- Closes the outlet side of a spring-loaded check valve for photoresist, and joins the outgoing tube to it. Each pump head has two: 600 a year.
- Datum: the floor of the valve's socket; heights run with the flow.
- Socket: M15 x 1 for 9 mm from its mouth, then a 14 mm bore down to the floor, 10.5 mm deep. The floor opens into a 7.6 mm cone.
- Seal: O-ring 10 x 1.5 on that floor, squeezed 20%. The thread must stay dry.
- Ball: 6.35 mm, centre at 1.4 mm when shut. It needs guiding, and a stop after 1.5 mm of lift that doesn't block the flow.
- Spring: 5 mm outside, 0.35 mm wire, 5.5 mm long with the valve shut.
- Tube: 6.35 mm outside, 4 mm bore; 60° ferrule, 9 mm across; M14 x 1 nut.
- Up to 2 mL/s and 8 bar, in resist, PGMEA and ethyl lactate.

This part guides the ball, stops it and still lets resist past. A 7.6 mm bore leaves 0.6 mm round the ball. At 4.6 mm from the nose face it steps down to a 5.4 mm cup, whose mouth catches the ball after 1.5 mm.

A ball on a plain round mouth would shut the line. Four 2 mm flutes are therefore drilled on the cup's edge. Their outer halves stay open: 4 x 1.7 = 6.8 mm², or about 0.3 m/s at 2 mL/s. The cup is 4.7 mm deep and holds the spring with 0.2 mm of play a side, on a ledge round the 4 mm passage.

The nose ends in a 10.2 mm land, 1.2 mm high. It butts on the socket's floor and sets the 1.5 mm O-ring's squeeze at 20%, ahead of the thread. The socket is 10.5 mm deep, so a hexagon that started 10.5 mm from the nose face would meet the socket's mouth at the same moment; if it landed 0.1 mm early, the squeeze would fall to 13%. The hexagon's lower face is therefore set back by 0.3 mm, which leaves the hexagon 3.7 mm thick. The nose's 13.7 mm core runs on up to it.

PFA withstands the solvents. The part is turned from round rod, and 17 mm flats for a spanner are milled between the two threads.

The part in build123d (millimetres):

```python
"""Connector. z runs with the flow, from the socket's mouth, 10.5 mm above the socket's floor."""

from math import cos, radians, sin, sqrt, tan
from build123d import *

RELIEF = 2


class CHECK_NOSE:  # O-ring 10 x 1.5
    d, pitch, core, relief, thread_end, tap, depth, land, gland = 15, 1, 13.7, 1.6, 7.5, 9, 10.5, 10.2, 1.2


TUBE = 6.35
PASSAGE = 4
JOINT = 14
SPIGOT = 9
CONNECTOR_AF = 17
CONNECTOR_T = 4  # height of the hexagon's upper face
CONNECTOR_GAP = 0.3  # the hexagon stays clear of the socket's mouth, so that the land butts first
BALL, CHAMBER, CHECK_SPRING, CHECK_WIRE, CHECK_FITTED, CHECK_LIFT, CUP, FLUTE = 6.35, 7.6, 5, 0.35, 5.5, 1.5, 5.4, 2
FERRULE_D = 9
FERRULE_CONE = 2.25
BALL_Z = sqrt(BALL**2 - PASSAGE**2) / 2  # heights from the seat's edge, where the valve's cone meets its 4 mm passage, SEAT_CONE below the socket's floor
SPRING_Z = BALL_Z + sqrt(BALL**2 - (CHECK_SPRING - 2 * CHECK_WIRE) ** 2) / 2
CUP_Z = BALL_Z + CHECK_LIFT + sqrt(BALL**2 - CUP**2) / 2
CUP_H = SPRING_Z + CHECK_FITTED - CUP_Z
SEAT_CONE = (CHAMBER - PASSAGE) / 2 / tan(radians(59))
CUT = Mode.SUBTRACT
UP = (Align.CENTER, Align.CENTER, Align.MIN)
FLIP = Rot(180, 0, 0)


def polar(d, *angles, at=(0, 0)):
    return [(at[0] + d / 2 * cos(radians(a)), at[1] + d / 2 * sin(radians(a))) for a in angles]


def rod(d, z0, z1, mode=Mode.ADD):
    with Locations((0, 0, min(z0, z1))):
        Cylinder(d / 2, abs(z1 - z0), align=UP, mode=mode)


def cone(d0, z0, d1, z1, mode=Mode.ADD):
    with Locations((0, 0, z0)):
        Cone(d0 / 2, d1 / 2, z1 - z0, align=UP, mode=mode)


def hexagon(af, z0, z1):
    with BuildSketch(Plane.XY.offset(z0)) as section:
        RegularPolygon(af / 2, 6, major_radius=False)
    extrude(section.sketch, z1 - z0)


def nose_end(nose):
    """The screwed end that fills the valve's socket, down from the current places."""
    lead = (nose.d - nose.core) / 2
    rod(nose.land, -nose.depth, 0)
    rod(nose.core, nose.gland - nose.depth, 0)
    rod(nose.d, lead - nose.thread_end, -nose.relief)
    cone(nose.core, -nose.thread_end, nose.d, lead - nose.thread_end)


FLUTES = polar(CUP, 45, 135, 225, 315)


def spring_cup(depth):
    """Its mouth, at that depth, stops the ball; the resist then passes by the flutes."""
    rod(CUP, -depth - CUP_H, -depth, CUT)
    with Locations(*FLUTES):
        rod(FLUTE, -depth - CUP_H, -depth, CUT)


def threaded_end(length):
    """An M14 x 1 end that stands up from the current places."""
    rod(JOINT - 1.5, 0, RELIEF)
    rod(JOINT, RELIEF, length - 0.5)
    cone(JOINT, length - 0.5, JOINT - 1, length)


def tube_spigot():
    threaded_end(SPIGOT)
    rod(TUBE + 0.05, 0, SPIGOT, CUT)
    cone(TUBE + 0.05, SPIGOT - FERRULE_CONE, FERRULE_D, SPIGOT, CUT)


NOSE_FACE = Pos(0, 0, -CHECK_NOSE.depth) * FLIP

with BuildPart() as p:
    hexagon(CONNECTOR_AF, CONNECTOR_GAP, CONNECTOR_T)
    rod(CHECK_NOSE.core, 0, CONNECTOR_GAP)
    nose_end(CHECK_NOSE)
    with Locations((0, 0, CONNECTOR_T)):
        tube_spigot()
    with Locations(NOSE_FACE):
        rod(CHAMBER, SEAT_CONE - CUP_Z, 0, CUT)
        spring_cup(CUP_Z - SEAT_CONE)
    Hole(PASSAGE / 2)

result = p.part
```
